The lever that locks a drone's arm open must not shake loose. I need a catch on it that engages by itself when the lever closes, and that a thumb releases before the lever is pulled.

Datum: the lever's axle, X along the lever, Z along the axle.
- The lever's side face is at Z 18 up to X 42, and ends at Y -13.2 at the lever's back. From there it slopes inward by 21.6°. Two M3 holes are in the slope, 15.5 and 22 mm from its start, on the line Y -4.
- A 6.5 mm hole goes through the lever's wall at X 32, Y -4.
- Closed, the arm's fixed lug lies inside the lever, with its face at Z 12 and a 6.5 mm hole in line with the lever's. The lug comes in sideways, along Y, from the +Y side.

It works in vibration, dust and spray, and gloved hands use it. 4,000 a year.

One bent strip can be spring, bolt and thumb piece together. It is 0.4 mm hard 301, laser cut, bent and blackened, and two M3 screws hold its tail on the lever's slope.

From there it follows the lever's side to X 32 and turns down through the wall as a 5 mm wide tab. The tab reaches Z 9.8, so it drops 2.2 mm into the lug's hole. One corner of its end is cut to a ramp, 4.2 mm wide and 3 mm high. The lug lifts the tab on this side as the lever closes, and the straight side holds against opening.

A 6 mm wide wing sticks out past the strip's edge for the thumb. Lifting the tab by 2.2 mm bends about 22.6 mm of free strip: 3Etd / 2L² = 500 MPa when the lug lifts it at the tab. The thumb pushes on the wing, 5.5 mm nearer the screws, at a = 17.1 mm: 3Etd / a(3L - a) = 590 MPa, and about 700 MPa with the twist. The strip stands 0.2 mm clear of the lever's side, so no preload adds to that, and hard 301, which yields at about 965 MPa, stands both.

The part in build123d (millimetres):

```python
"""Safety catch. Its tab stands through the lever's wall. It rides up the lug on its ramp and drops into the hole there; a thumb on the wing lifts it out.
X and Z are the lever's; Y 0 here is the lever's Y -4."""

import math
from build123d import *

LUG_HALF = 12
LEVER_HALF = 18
TIP_HALF = 8.5
WAIST_X = (42, 66)  # the lever narrows between these
CATCH_AT = (32, -4)
CATCH_BITE = 2.2
CATCH_SCREWS = (15.5, 22)
CATCH_T, CATCH_W, CATCH_R, CATCH_TAB, CATCH_TAIL, CATCH_WING = 0.4, 12, 2, 5, 25, 16
CATCH_WING_X, CATCH_RAMP = (34.5, 40.5), (4.2, 3)


def heading(a, b):
    return math.degrees(math.atan2(b[1] - a[1], b[0] - a[0]))


def at(place, *point):
    return (place * Pos(*point)).position


def slope(degrees):
    return math.tan(math.radians(degrees))


WAIST_ANGLE = heading((WAIST_X[0], TIP_HALF), (WAIST_X[1], LEVER_HALF))
LEVER_FLANK = Pos(WAIST_X[0], CATCH_AT[1], LEVER_HALF) * Rot(0, WAIST_ANGLE, 0)


def outline(points, plane=Plane.XY, inset=0):
    """A polygon as a sketch; a third number at a corner is its radius."""
    flat = [p[:2] for p in points]
    if sum(a[0] * b[1] - a[1] * b[0] for a, b in zip(flat, flat[1:] + flat[:1])) < 0:
        flat.reverse()
    with BuildSketch(plane) as shape:
        Polygon(*flat, align=None)
        for x, y, r in (p for p in points if len(p) == 3):
            fillet(shape.vertices().sort_by_distance((x, y, 0))[0], r)
        if inset:
            offset(amount=-inset, kind=Kind.INTERSECTION)
    return shape.sketch


def span(x0, x1, y0, y1, r=0):
    return [(x, y, r) if r else (x, y) for x, y in ((x0, y0), (x1, y0), (x1, y1), (x0, y1))]


def rod(a, b, d, draft=0):
    """A round from a to b, d across at a; it narrows by the draft."""
    way = Vector(b) - Vector(a)
    plane = Plane(Vector(a), z_dir=way)
    if draft:
        return Solid.make_cone(d / 2, d / 2 - way.length * math.tan(math.radians(draft)), way.length, plane)
    return Solid.make_cylinder(d / 2, way.length, plane)


def prism(sketch, amount, draft=0, both_ways=False):
    with BuildPart() as block:
        extrude(sketch, amount, taper=draft, both=both_ways)
    return block.part


def across(points, plane=Plane.YZ, inset=0):
    """A side or front outline drawn right through the product."""
    return prism(outline(points, plane.offset(-600), inset), 1200)


def leaf(points, radius, thickness, width):
    """A bent strip, from the corners (x, z) of its middle line."""
    (x0, z0), (x1, z1) = points[:2]
    with BuildPart() as strip:
        with BuildLine(Plane.XZ) as path:
            FilletPolyline(*points, radius=radius + thickness / 2)
        with BuildSketch(Plane((x0, 0, z0), x_dir=(0, 1, 0), z_dir=(x1 - x0, 0, z1 - z0))):
            Rectangle(width, thickness)
        sweep(path=path.line)
    return strip.part


def catch_path():
    tail, z = at(LEVER_FLANK, CATCH_TAIL, 0, CATCH_T / 2), LEVER_HALF + CATCH_T
    return [(tail.X, tail.Z), (tail.X - (z - tail.Z) / slope(WAIST_ANGLE), z), (CATCH_AT[0], z), (CATCH_AT[0], LUG_HALF - CATCH_BITE)]


w, tab, tip = CATCH_W / 2, CATCH_TAB / 2, LUG_HALF - CATCH_BITE
start, end = CATCH_WING_X
with BuildPart() as catch:
    add(leaf(catch_path(), CATCH_R, CATCH_T, 2 * CATCH_WING))
    extrude(outline([(0, tab), (start, tab), (start, w), (80, w), (80, -w), (end, -w), (end, -CATCH_WING, 2), (start, -CATCH_WING, 2), (start, -tab), (0, -tab)]), 30, mode=Mode.INTERSECT)
    add(across([(tab, tip), (tab, tip + CATCH_RAMP[1]), (tab - CATCH_RAMP[0], tip)]) & prism(outline(span(0, start, -w, w)), 30), mode=Mode.SUBTRACT)
    add([Pos(0, -CATCH_AT[1]) * LEVER_FLANK * rod((x, 0, -1), (x, 0, 1), 3.2) for x in CATCH_SCREWS], mode=Mode.SUBTRACT)

result = catch.part
```
